Design the closed end of a sampling needle. The needle is a 316L tube, 2.5 mm outside and 1.5 mm inside, cut square. Liquid leaves through a 0.8 mm side hole, drilled right across through both walls and centred 0.8 mm above that cut end, which is our datum. Your part closes the tube there, for good and without a step.

The needle is pushed through a soft polyethylene cap whose lip has a 2.3 mm bore; it must open the lip without cutting it, with up to 10 N. It also goes to the bottom of glass tubes, where the side hole must come within 3 mm of the floor. Inside pressure reaches 10 bar. It meets water, alcohols, acetonitrile, hexane and dichloromethane. Four needles per machine and 100 machines make 400 a year.

A short blunt cone does both jobs: it spreads the lip and keeps the side hole low. The part is 1.2 mm high, so the hole's centre comes 2.0 mm above the point, inside the 3 mm allowed.

The nose is a flat of 1 mm diameter. That enters the 2.3 mm lip even when it is 0.6 mm off centre, and has no sharp point to cut polyethylene. From there a 1 mm high cone widens to 2.5 mm, followed by a 0.2 mm cylindrical land. The land and the flat back match the tube's outside, so a laser weld round the seam leaves no step.

Pressure on the 1.5 mm bore pushes with only 1.8 N. I turn the tip from 316L wire, the same steel as the tube, which welds well and bears the solvents.

The model, in FreeCAD:

```python
"""Needle tip."""

import FreeCAD as App
import Part
from FreeCAD import Vector

NEEDLE_D = 2.5
POINT_L = 1.2


def turned(*corners):
    """Revolves a section of (radius, z) corners."""
    points = [Vector(radius, 0, z) for radius, z in corners]
    section = Part.Face(Part.makePolygon(points + points[:1]))
    return section.revolve(Vector(0, 0, 0), Vector(0, 0, 1), 360)


tip = turned((0, -POINT_L), (0.5, -POINT_L), (NEEDLE_D / 2, -0.2), (NEEDLE_D / 2, 0), (0, 0))

result = tip
Part.show(result)
```
